- Body and propeller guard of a small camera drone; 1,500 a year.
- Datum: rotor centre, floor z = 0, nose −y; mm.
- Propellers: Ø90 at (±56.6, ±56.6), tips z 13.8 to 16.4, air from above.
- Frame plate: underside z 34.5; M2 at (±28.5, ±10.5), M3 at (0, 48.5).
- Nose posts: end at z 19.5, (±19.5, −100); M3 from below.
- Bottom cover: meets at z 11; M2 at (±58, 0) and (0, 48.5).
- Battery plug: 15.8 × 8 at (0, 84), down to z 21.
- Battery leads: two, Ø3.5, past the tail screw at x ±6.1, z 32.6.
- Dipole antenna: lies across the tail at (0, 74, 32.3), 4.4 wide, 5 high.
- Camera lead: Ø1.6, enters at (0, −69, 29).
- Motor wires: inward along the diagonals, 11 wide, above z 29.2.
- Antenna sockets: Ø6.35, 8 mm hexagon, at (±45.6, 0, 34.5), leaning 30° outward.
- Nose USB-C: 8.94 × 3.26 at z 15.2; board top z 13.55, M2 at (±7.8, −93).
- Light strip: 1.5 × 0.9, round the lower edge.
- Electronics: hang from the plate within x ±27.5, y −38 to 36.5.
- Edge knock: 50 N inward. 0 to 45 °C.
- Plan limit: 250 × 250.

The part joins four ducts to a hollow body and takes knocks, so I want one tough piece. Polycarbonate, injection moulded, suits 1,500 a year.

Each duct is 93 mm across at the bottom and flares to 100 mm at its lip, leaving 1.9 mm at the closest blade tip. Ring walls are mostly 3.5 to 5 mm thick, to keep a 50 N knock from pushing one into the blades. I estimate that a ring 1 mm thinner, taken as a 166° arc of 49 mm radius, hinged at nose and waist, would bend about 2.3 mm, 0.4 mm too far. The extra millimetre, on the outside, halves the bend to about 1.2 mm and leaves 0.7 mm to the blades. It costs some 7 g and a longer cooling time in the mould.

The body has 1.9 mm walls. Notches 17 mm wide from z 29 pass the motor wires. Their sides lean 3°, because the mould's halves shut on each other there; elsewhere 1° is usual. A slide forms the USB slot.

The leaning antenna holes are drilled, and pads 8.15 mm apart key the hexagons. Bosses take brass inserts. At the nose, brass limiters carry the M3 clamping force past the plastic. A shelf round the battery plug, 0.2 mm clear, steadies the frame's tail.

The model, in FreeCAD:

```python
"""Guard."""

import math
import FreeCAD as App
import Part
from FreeCAD import Vector

WHEELBASE = 160
ARM = WHEELBASE / 2 / math.sqrt(2)
RING_LOW, RING_TOP, DECK = 11, 19.5, 34.5
PLATE_T = 3.5
TOP = DECK + PLATE_T
M2 = 2
M3 = 3
INSERT_HOLE = {M2: 3, M3: 4}
INSERT_DEEP = 5.3
LIMITER = (4.6, 10)
LEAD_IN = 0.3
NOSE_POST = (19.5, -100)
PLATE_SIDE = 33
PLATE_NOTCH = 29
TAIL_SCREW = (0, 48.5)
SIDE_SCREW = (28.5, 10.5)
XT60_Y = 84
XT60_BODY = (15.8, 8)
USB_SLOT = (9.5, 3.8)
WALL = 1.9
DUCT = [(46.5, RING_LOW), (47.5, 15.6), (50, RING_TOP), (51, TOP)]  # radius and height of the duct's face
RIM_LOW = dict(ring=50.5, waist=78.2, tail=91.7, inset=0.3)  # the rings are thick enough to keep a 50 N knock off the blades
RIM_TOP = dict(ring=54.1, waist=79.1, tail=92.6, inset=0)
RIM_EDGE = 1.2
HORN, HORN_R, HORN_BLEND, CHIN = (26.5, -105.2), 5, 9, 102.3
LIGHT_SEAT = dict(ring=50.3, waist=77.4, tail=90.9, inset=0.3)
LIGHT_STEP = 2
LIGHT_FROM = 40
HUMP_TOP, HUMP_EDGE, HUMP_FOOT, HUMP_ROUND = 37, 41.3, 63.5, 1
SMA_LEAN, SMA_ALONG, SMA_SEAT, SMA_HOLE = 30, 5, 10.5, 6.5  # SMA bulkhead, 1/4-36
SMA_AF = 8
SPINE_FOOT, SPINE_EDGE, SPINE_END, TOWER_W, TOWER_R = -80, -66, 90.5, 36, 8
BAY, TAIL_BAY = [(20, -60), (20, -15), (29.1, -5.9), (29.1, 5.9), (20, 15), (20, 72)], 69  # openings under the plate
BODY_REACH = (38, 83.5, 30)  # half widths of the belly at nose, waist and tail
WIRE_NOTCH, WIRE_NOTCH_Z = 17, 29
TAIL_NOTCH, TAIL_NOTCH_Z = (71.5, 88.5), 30
LEAD_NOTCH, TAIL_BRIDGE = (39, 63), (43, 54)  # the battery leads lie on this bridge, either side of the tail screw
PLUG_PLAY, PLUG_SHELF = 0.2, (81, 92)  # a shelf round the battery plug holds the tail against knocks
SMA_KEY, SMA_KEY_H = SMA_AF + 0.15, 2.6  # between the pads that key the socket's hexagon
CAMERA_WAY_Y, CAMERA_WAY = -65.5, (5, 15)
NOSE_USB_Z = 15.2
NOSE_USB_SCREW = (7.8, -93)
BELLY_SCREWS = [(58, 0), (-58, 0), TAIL_SCREW]
INSERT_BOSS, POST_BOSS, USB_BOSS = {M2: 6, M3: 7}, 7.8, 5.4
POST_RIB, POST_RIB_AT = 4.6, (18, -102.9)  # it ties the post's boss to the chin
LIMITER_CORE = 3.8  # cored, then drilled for the limiter
DRAFT, SHUT_OFF = 1, 3  # the sides of a notch lean more, as the halves of the mould shut on each other there
USB_BOARD_T = 1
NOSE_BOARD_Z = 12.55


def polar(r, degrees, about=(0, 0)):
    return about[0] + r * math.cos(math.radians(degrees)), about[1] + r * math.sin(math.radians(degrees))


def tan(degrees):
    return math.tan(math.radians(degrees))


def both_sides(*points):
    return [(side * p[0], *p[1:]) for p in points for side in (1, -1)]


def symmetric(half):
    """The corners of a whole outline from those of its +x half."""
    return half + [(-p[0], *p[1:]) for p in reversed(half) if p[0]]


def at_motors(shape):
    """Four copies of a shape on the x axis, one turned to each motor's arm."""
    return [shape.rotated(Vector(0, 0, 0), Vector(0, 0, 1), angle) for angle in (45, 135, 225, 315)]


def prism(points, along):
    """A flat outline, extruded along a vector."""
    return Part.Face(Part.makePolygon(points + points[:1])).extrude(along)


def tapered(corners, start, end, draft):
    """An upright prism on counterclockwise corners (x, y) at height start, that widens toward height end."""
    grow, rise = (end - start) * tan(draft), Vector(0, 0, end - start)
    foot = [Vector(*c, start) for c in corners]
    sides = [(b - a).normalize() for a, b in zip(foot, foot[1:] + foot[:1])]
    head = [p + rise + Vector(u.y + v.y, -u.x - v.x, 0) * (grow / (1 + u.dot(v)))
            for p, u, v in zip(foot, sides[-1:] + sides[:-1], sides)]
    return Part.makeLoft([Part.makePolygon(w + w[:1]) for w in (foot, head)], True, True)


def rounded(width, start, end, r, z):
    """The outline of a rectangle with round corners on the centre line, between two values of y."""
    x, low, high = width / 2 - r, start + r, end - r
    corners = [(0, (x, high)), (90, (-x, high)), (180, (-x, low)), (270, (x, low))]
    arcs = [[Vector(*polar(r, angle + turn, centre), z) for turn in (0, 45, 90)] for angle, centre in corners]
    edges = []
    for arc, following in zip(arcs, arcs[1:] + arcs[:1]):
        edges += [Part.Arc(*arc).toShape(), Part.makeLine(arc[-1], following[0])]
    return Part.Wire(edges)


def cone(at, d, start, end, draft=DRAFT):
    """An upright boss or core pin, d across at height start, that widens toward height end."""
    wide = d / 2 + abs(end - start) * tan(draft)
    radii = (d / 2, wide) if end > start else (wide, d / 2)
    return Part.makeCone(*radii, abs(end - start), Vector(*at, min(start, end)))


def hole(at, d, start, end):
    """An upright hole from height start to height end, with a lead-in at its start."""
    mouth, along, sink = Vector(*at, start), Vector(0, 0, end - start), d / 2 + LEAD_IN
    return Part.makeCylinder(d / 2, abs(end - start), mouth, along).fuse(Part.makeCone(sink, 0, sink, mouth, along))


def band(width, start, end):
    """A rectangle on the centre line, between two values of y."""
    return symmetric([(width / 2, start), (width / 2, end)])


SIDE_SCREWS = both_sides(SIDE_SCREW, (SIDE_SCREW[0], -SIDE_SCREW[1]))


def hollow_radius(apex, across, r):
    """Radius of the concave arc between two circles of radius r, each across from the line of symmetry, whose apex lies so far beyond their centres."""
    return (apex ** 2 + across ** 2 - r ** 2) / (2 * (r - apex))


def guard_outline(z, ring, waist, tail, inset):
    """The guard's plan at height z: a chain of tangent arcs from the chin round the horn, front ring, waist and rear ring to the tail."""
    horn, front, rear = Vector(*HORN, z), Vector(ARM, -ARM, z), Vector(ARM, ARM, z)
    chin_r = hollow_radius(CHIN + HORN[1], HORN[0], HORN_R)
    waist_r, tail_r = hollow_radius(waist - ARM, ARM, ring), hollow_radius(tail - ARM, ARM, ring)
    a, b, span = HORN_R - inset + HORN_BLEND, ring + HORN_BLEND, (front - horn).Length
    toward = math.atan2(front.y - horn.y, front.x - horn.x) - math.acos((a * a + span * span - b * b) / (2 * a * span))
    blend = Vector(*polar(a, math.degrees(toward), HORN), z)
    half = [(horn, HORN_R - inset), (blend, -HORN_BLEND), (front, ring), (Vector(waist + waist_r, 0, z), -waist_r), (rear, ring)]
    chain = [(Vector(0, -CHIN - chin_r, z), -chin_r - inset), *half, (Vector(0, tail + tail_r, z), -tail_r),
             *((Vector(-c.x, c.y, z), r) for c, r in reversed(half))]
    touch = [c + (d - c).normalize() * abs(r) for (c, r), (d, _) in zip(chain, chain[1:] + chain[:1])]
    arcs = []
    for k, (c, r) in enumerate(chain):
        chord = touch[k] - touch[k - 1]
        middle = c + Vector(chord.y, -chord.x, 0).normalize() * r
        arcs.append(Part.Arc(touch[k - 1], middle, touch[k]).toShape())
    return Part.Wire(arcs)


def ducts(wall=0):
    """The air ways of the four rotors, grown by a wall."""
    low, middle, lip, high = [Vector(r + wall, 0, z) for r, z in DUCT]
    foot = RING_LOW - 2
    sides = Part.makePolygon([lip, high, Vector(0, 0, high.z), Vector(0, 0, foot), Vector(low.x - 0.1, 0, foot), low])
    profile = Part.Face(Part.Wire([*sides.Edges, Part.Arc(low, middle, lip).toShape()]))
    duct = profile.revolve(Vector(0, 0, 0), Vector(0, 0, 1), 360)
    return at_motors(duct.translated(Vector(WHEELBASE / 2, 0, 0)))


def seat_point(along, wall=0):
    """A point (x, z) on the antenna's seat, down the slope from the hump's edge."""
    return polar(wall, 270 - SMA_LEAN, polar(along, -SMA_LEAN, (HUMP_EDGE, HUMP_TOP)))


def fuselage(wall=0):
    """The raised cross between the ducts: side humps, spine and tail tower, less a wall."""
    base = RING_TOP - WALL / 2 - wall
    knee, foot = seat_point(SMA_SEAT, wall), HUMP_FOOT - 1.5 * wall
    hump = [(foot + RING_TOP - base, base), (knee[0] - 0.2 * wall, knee[1] + 0.1 * wall), (HUMP_EDGE - 0.3 * wall, HUMP_TOP - wall)]
    hump += [(PLATE_SIDE + 1.5 * wall, HUMP_TOP - wall), (PLATE_SIDE, DECK - wall)] if wall else []
    ramp = (SPINE_EDGE - SPINE_FOOT) / (DECK - RING_TOP)
    spine = [(SPINE_FOOT + 1.4 * wall - ramp * (RING_TOP - base), base), (SPINE_EDGE + 0.5 * wall, DECK - wall), (TAIL_BAY, DECK - wall), (TAIL_BAY, base)]
    humps = prism([Vector(x, -25, z) for x, z in symmetric(hump)], Vector(0, 50, 0))
    ridge = prism([Vector(-30, y, z) for y, z in spine], Vector(60, 0, 0))
    lean = (DECK - base) * tan(DRAFT)
    tower = Part.makeLoft([rounded(TOWER_W - 2 * (wall + less), TAIL_BAY - 1 + less, SPINE_END - wall - less, TOWER_R - wall - less, z)
                           for less, z in ((0, base), (lean, DECK))], True, True)
    return humps.fuse([ridge, tower]).removeSplitter()


def body_plan(less):
    """How far the hollow and its cover reach between the rings.."""
    nose, side, tail = (reach - less for reach in BODY_REACH)
    return symmetric([(nose, -115), (nose, -30), (side, -30), (side, 30), (tail, 30), (tail, 100)])


def guard_room(wall=WALL):
    """The hollow of the guard, open below and through the deck.."""
    def plan(z, more):
        return guard_outline(z, DUCT[0][0] - 0.5, LIGHT_SEAT["waist"] - 0.7 * wall - more, LIGHT_SEAT["tail"] - 0.7 * wall - more, wall + more)

    room = Part.makeLoft([plan(RING_LOW - 1, 0), plan(RING_TOP - wall, 0.2)], True, True)
    room = room.common(tapered(body_plan(wall + 2), RING_LOW - 1, RING_TOP, -DRAFT))
    bay = prism([Vector(*p, DECK - WALL - 0.5) for p in symmetric(BAY)], Vector(0, 0, WALL + 0.5))
    return room.fuse([fuselage(wall), bay]).removeSplitter().cut(ducts(wall))


def guard_notches():
    """Ways through the top of the walls for the motor wires, the battery plug and its leads, the dipole and the camera's lead.."""
    x, y = WHEELBASE / 2 - DUCT[-1][0], WIRE_NOTCH / 2
    wires = tapered([(x - 6, -y), (x + 6, -y), (x + 6, y), (x - 6, y)], WIRE_NOTCH_Z, TOP, SHUT_OFF)
    tail = [tapered(plan, TAIL_NOTCH_Z, TOP, SHUT_OFF) for plan in (band(TOWER_W + 4, *TAIL_NOTCH), band(TOWER_W - 10, *LEAD_NOTCH))]
    width, length = CAMERA_WAY
    lean = (TOP - RING_TOP - 3) * tan(SHUT_OFF)
    camera = Part.makeLoft([rounded(width + 2 * more, CAMERA_WAY_Y - length / 2 - more, CAMERA_WAY_Y + length / 2 + more, 1.5 + more, z)
                            for more, z in ((0, RING_TOP + 3), (lean, TOP))], True, True)
    return [*at_motors(wires), *tail, camera]


def light_band(z, out):
    """The light strip's way round the rings, from their seat outward."""
    reach = {k: v - out if k == "inset" else v + out for k, v in LIGHT_SEAT.items()}
    way, seat = [Part.Face(guard_outline(z, **plan)).extrude(Vector(0, 0, LIGHT_STEP)) for plan in (reach, LIGHT_SEAT)]
    front = Part.makeBox(2 * LIGHT_FROM, 2 * ARM, LIGHT_STEP, Vector(-LIGHT_FROM, -3 * ARM, z))
    return way.cut([seat, front])


def sma_hole(side):
    x, z = seat_point(SMA_ALONG)
    inward = polar(1, 270 - SMA_LEAN)
    return Part.makeCylinder(SMA_HOLE / 2, WALL + 0.5, Vector(side * x, 0, z), Vector(side * inward[0], 0, inward[1]))


def nose_slot(length):
    """The USB-C opening, from just inside the nose wall forward."""
    def outline(y, more):
        x, r, z = (USB_SLOT[0] - USB_SLOT[1]) / 2, USB_SLOT[1] / 2 + more, NOSE_USB_Z
        a, b, c, d = Vector(-x, y, z - r), Vector(x, y, z - r), Vector(x, y, z + r), Vector(-x, y, z + r)
        return Part.Wire([Part.makeLine(a, b), Part.Arc(b, Vector(x + r, y, z), c).toShape(),
                          Part.makeLine(c, d), Part.Arc(d, Vector(-x - r, y, z), a).toShape()])

    start = -(CHIN - WALL - 1)
    return Part.makeLoft([outline(start, 0), outline(start - length, length * tan(DRAFT))], True, True)


def guard_bosses():
    """Screw bosses that hang from the decks.."""
    under = RING_TOP - WALL / 2
    *sides, tail = BELLY_SCREWS
    boss, floor = INSERT_BOSS[M2], DECK - INSERT_DEEP - 1.2
    return [*(cone(p, POST_BOSS, RING_LOW, under) for p in both_sides(NOSE_POST)), *(cone(p, POST_RIB, RING_LOW, under) for p in both_sides(POST_RIB_AT)),
            *(cone(p, USB_BOSS, NOSE_BOARD_Z + USB_BOARD_T, under) for p in both_sides(NOSE_USB_SCREW)),
            *(cone(p, boss, RING_LOW, DECK).common(fuselage(WALL / 2).fuse(cone(p, 2 * boss, 0, under))) for p in sides),
            cone(tail, boss, RING_LOW, TAIL_NOTCH_Z - WALL / 2, 0.6), *(cone(p, boss, floor, DECK) for p in SIDE_SCREWS)]


def guard_webs():
    """What spans between the duct walls: the tail's bridge, the shelf round the battery plug, and the pads that key the antenna sockets.."""
    (x0, z0), (x1, z1) = (seat_point(SMA_ALONG + end, WALL / 2) for end in (-2.5, 4.5))
    drop = (SMA_KEY_H + WALL / 2) / math.cos(math.radians(SMA_LEAN))
    key = [(x0 - 1.5, z0), (x0, z0), (x1, z1), (x1 - 0.2, z1 - drop + 0.1), (x0 - 1.3, z0 - drop + 0.75)]
    low = TAIL_NOTCH_Z - WALL
    bridge, shelf = [Part.makeBox(TOWER_W, end - start, WALL, Vector(-TOWER_W / 2, start, low)) for start, end in (TAIL_BRIDGE, PLUG_SHELF)]
    width, length = (size + 2 * PLUG_PLAY for size in XT60_BODY)
    plug = Part.makeBox(width, length, WALL, Vector(-width / 2, XT60_Y - length / 2, low))
    webs = bridge.fuse(shelf.cut(plug)).common(fuselage(WALL / 2))
    pads = [prism([Vector(side * x, hand * SMA_KEY / 2, z) for x, z in key], Vector(0, hand * SMA_AF / 2, 0))
            for side, hand in ((1, 1), (1, -1), (-1, 1), (-1, -1))]
    return webs.fuse(pads).removeSplitter().cut(ducts(WALL / 2))


def superstructure():
    """The fuselage between the ducts, the edges of its humps rounded."""
    (lip, _), (high, _) = DUCT[2:]
    lean = math.degrees(math.atan2(high - lip, TOP - RING_TOP))
    upper = fuselage().cut(at_motors(cone((WHEELBASE / 2, 0), 2 * lip, RING_TOP - WALL, TOP, lean))).removeSplitter()
    edges = [e for e in upper.Edges if type(e.Curve) is not Part.Line and abs(e.CenterOfMass.x) > PLATE_NOTCH - 6 and e.CenterOfMass.z > RING_TOP]
    return upper.makeFillet(HUMP_ROUND, edges)


def guard_moulding():
    """The guard as it leaves the mould."""
    seat = symmetric([(PLATE_SIDE + 0.3, -30), (PLATE_SIDE + 0.3, -5), (PLATE_NOTCH + 0.5, -1.2), (PLATE_NOTCH + 0.5, 1.2), (PLATE_SIDE + 0.3, 5), (PLATE_SIDE + 0.3, 30)])
    guard = Part.makeLoft([guard_outline(RING_LOW, **RIM_LOW), guard_outline(RING_TOP, **RIM_TOP)], True, True)
    guard = guard.makeFillet(RIM_EDGE, [e for e in guard.Edges if e.CenterOfMass.z > RING_TOP - 0.01])
    guard = guard.cut(ducts())
    guard = guard.fuse(superstructure()).removeSplitter()
    guard = guard.cut(tapered(seat, DECK, TOP, DRAFT))
    guard = guard.cut(light_band(RING_LOW, 2.5))
    guard = guard.cut(guard_room())
    guard = guard.fuse(guard_bosses()).removeSplitter()
    guard = guard.cut(guard_notches())
    guard = guard.fuse([*guard_webs().Solids, cone(TAIL_SCREW, INSERT_BOSS[M3], DECK, TAIL_NOTCH_Z - WALL / 2)]).removeSplitter()
    guard = guard.cut(nose_slot(6))
    guard = guard.cut(Part.makeBox(8, 3, LIGHT_STEP, Vector(-LIGHT_SEAT["waist"] - 4, -1.5, RING_LOW)))  # way for the light strip's lead
    guard = guard.cut([cone(p, LIMITER_CORE, RING_TOP, RING_LOW) for p in both_sides(NOSE_POST)])
    inserts = [hole(TAIL_SCREW, INSERT_HOLE[M3], DECK, DECK - INSERT_DEEP)]
    inserts += [hole(p, INSERT_HOLE[M2], DECK, DECK - INSERT_DEEP) for p in SIDE_SCREWS]
    inserts += [hole(p, INSERT_HOLE[M2], RING_LOW, RING_LOW + INSERT_DEEP) for p in BELLY_SCREWS]
    guard = guard.cut(inserts)
    return guard.cut([Part.makeCylinder(INSERT_HOLE[M2] / 2, 3.8, Vector(*p, NOSE_BOARD_Z + USB_BOARD_T)) for p in both_sides(NOSE_USB_SCREW)])


guard = guard_moulding()
guard = guard.cut([sma_hole(1), sma_hole(-1)])
guard = guard.cut([hole(p, LIMITER[0], RING_TOP, RING_LOW) for p in both_sides(NOSE_POST)])

result = guard.removeSplitter()
Part.show(result)
```
